Two 6809 ball bearings (45 × 58 × 7 mm) carry a robot's shoulder. This piece keeps their outer rings apart.

Taking the lower bearing's underside as zero:
- the lower bearing sits in a fixed pulley, whose 58 mm bore goes up to 36 mm;
- from there to 60 mm the same bore continues in the shoulder housing, a separate part;
- the upper bearing's top is flush at 60 mm.

Pulley and housing have no other feature that centres one on the other. The outer rings' end faces reach from 53.8 to 58 mm diameter. A second sleeve, 49 mm outside, turns with the shaft inside this one and sets the inner rings' distance. The outer stack is clamped with up to 8 kN. Clean and dry; 100 a year.

Length is the first duty: 60 mm less two bearings of 7 mm leaves 46 mm. It has to equal the inner sleeve's length, or clamping the shaft's nut would load the balls.

The second duty is to centre two parts on each other. The sleeve stands 29 mm deep in the pulley and 17 mm in the housing. I make its outside 58 h6 (57.981 to 58.000 mm), so it still slides into both 58 mm bores. At 57.9 mm it would have 0.1 mm of play in each. For a pilot that is too loose: the two bores could stand 0.1 mm out of line, which over the 53 mm between the bearings leans the shaft by 0.11°, or 1.3 mm at the gripper's pads, 670 mm out. In H7 bores, usual for bearing seats, h6 leaves 0.05 mm of play at most, and so at worst 0.6 mm at the pads. The model below has 57.99 mm, the middle of the limits.

The bore is 54.3 mm. That keeps the ends on the outer rings alone and leaves 2.6 mm to the turning sleeve inside. With 0.3 mm chamfers on the outer edges, each end bears on about 271 mm², so 8 kN presses with 30 MPa. Aluminium 6061 stands that easily.

It is turned from tube, which leaves little to bore away.

The model, in CadQuery:

```python
"""Shoulder spacer. It stands partly in the housing and partly in the pulley, and is the pilot of both. Here z = 0 is its lower end, 7 mm above the lower bearing's underside."""

import cadquery as cq

BEARINGS = {"6809": (45, 58, 7)}
HOUSING_SEAT = 24
SHOULDER_SUNK = 36  # the shoulder's lower bearing lies so far down in the fixed pulley, 53 from the upper one
PILOT_PLAY = 0.01  # the shoulder's spacer is a pilot, 58 h6 outside, and is drawn at the middle of its limits

d, outside, width = BEARINGS["6809"]
bore = outside - 3.7
length = HOUSING_SEAT + SHOULDER_SUNK - 2 * width

result = (
    cq.Workplane("XY")
    .circle((outside - PILOT_PLAY) / 2)
    .extrude(length)
    .edges("%CIRCLE")
    .chamfer(0.3)
    .faces(">Z")
    .workplane()
    .hole(bore)
)
```
